A fold-up seat on a child's walking frame turns on two square aluminium posts, and this piece carries the right post from the frame below. It stands on a round 28 mm aluminium tube that runs across the machine with its axis 94 mm above the floor, and it ends in the post's open lower end, 385 mm above the floor, where the post is 30 mm square outside and 25 mm inside. The post's axis lies 68 mm further out and 59 mm further forward than the point on the tube; with a 40 kg child seated, 1,400 N press down along it. We need 60 a year.

The tube below runs straight across here, so the foot can stand 2 mm further out than that point, which leaves 2 mm to the foot plate of the lift column beside it. The post and the foot are then out of line by √(66² + 59²) = 88.5 mm, so the strut is bent as well as pressed: 1,400 N × 88.5 mm = 124 N m.

The tube is 28 x 5 mm. Its section modulus is 1,787 mm³, so it sees 69 MPa from bending and 4 MPa from compression, 73 MPa in all. The whole upright lower part carries that, and the weld at the foot is the weakest place; it needs a load test. 6061-T6 softened by welding yields at about 110 MPa. A 25 x 3 mm tube would fit the post's bore as it comes, but with 1,022 mm³ its foot would see 121 MPa from bending and 7 MPa from compression, 128 MPa in all, and yield.

The top 15 mm is milled down to 24.8 mm after bending. It slides into the post's 25 mm bore, which places the post for welding.

The tube rises straight from the foot, crosses over between 260 and 383 mm, and is upright again where it enters the post. Both bends have a 62 mm centre radius, 2.2 diameters. The foot is notched to the 28 mm tube for a close weld, and the notch's edge is bevelled, so that the weld goes through the whole 5 mm wall. A lug for the seat's actuator stands 4 mm further out on the same tube, so the foot is welded before the lug goes on. 6061 matches both neighbours.

The part in CadQuery (millimetres):

```python
"""Right strut."""

import cadquery as cq

CRADLE_TUBE = (28, 2.5)
CRADLE_Y = 31
CRADLE_Z = 94
STRUT_TUBE, STRUT_BEND, STRUT_X = (28, 5), 62, 74
STRUT_SPIGOT = (24.8, 15)  # diameter, and length in the post
POST_X = 140
POST_LOW = 385
SEAT_Y = -28


def bent_tube(path, bend, size):
    """Round tube (d, wall) along a path."""
    points = [cq.Vector(*p) for p in path]
    wire = cq.Wire.makePolygon(points).fillet(bend)
    return (
        cq.Workplane(cq.Plane(origin=path[0], normal=points[1] - points[0]))
        .circle(size[0] / 2)
        .circle(size[0] / 2 - size[1])
        .sweep(wire)
    )


STRUT_PATH = [(POST_X, SEAT_Y, POST_LOW + STRUT_SPIGOT[1]), (POST_X, SEAT_Y, 349), (STRUT_X, CRADLE_Y, 294), (STRUT_X, CRADLE_Y, CRADLE_Z + 3)]


def make_left_strut():
    # the bevel on its edge, for the weld, isn't drawn
    notch = (
        cq.Workplane("YZ", origin=(STRUT_X - 16, CRADLE_Y, CRADLE_Z))
        .circle(CRADLE_TUBE[0] / 2)
        .extrude(32)
    )
    # milled down to enter the post
    spigot = (
        cq.Workplane("XY", origin=(POST_X, SEAT_Y, POST_LOW))
        .circle(STRUT_TUBE[0] / 2 + 1)
        .circle(STRUT_SPIGOT[0] / 2)
        .extrude(20)
    )
    return bent_tube(STRUT_PATH, STRUT_BEND, STRUT_TUBE).cut(notch).cut(spigot)


result = make_left_strut().mirror("YZ")
```
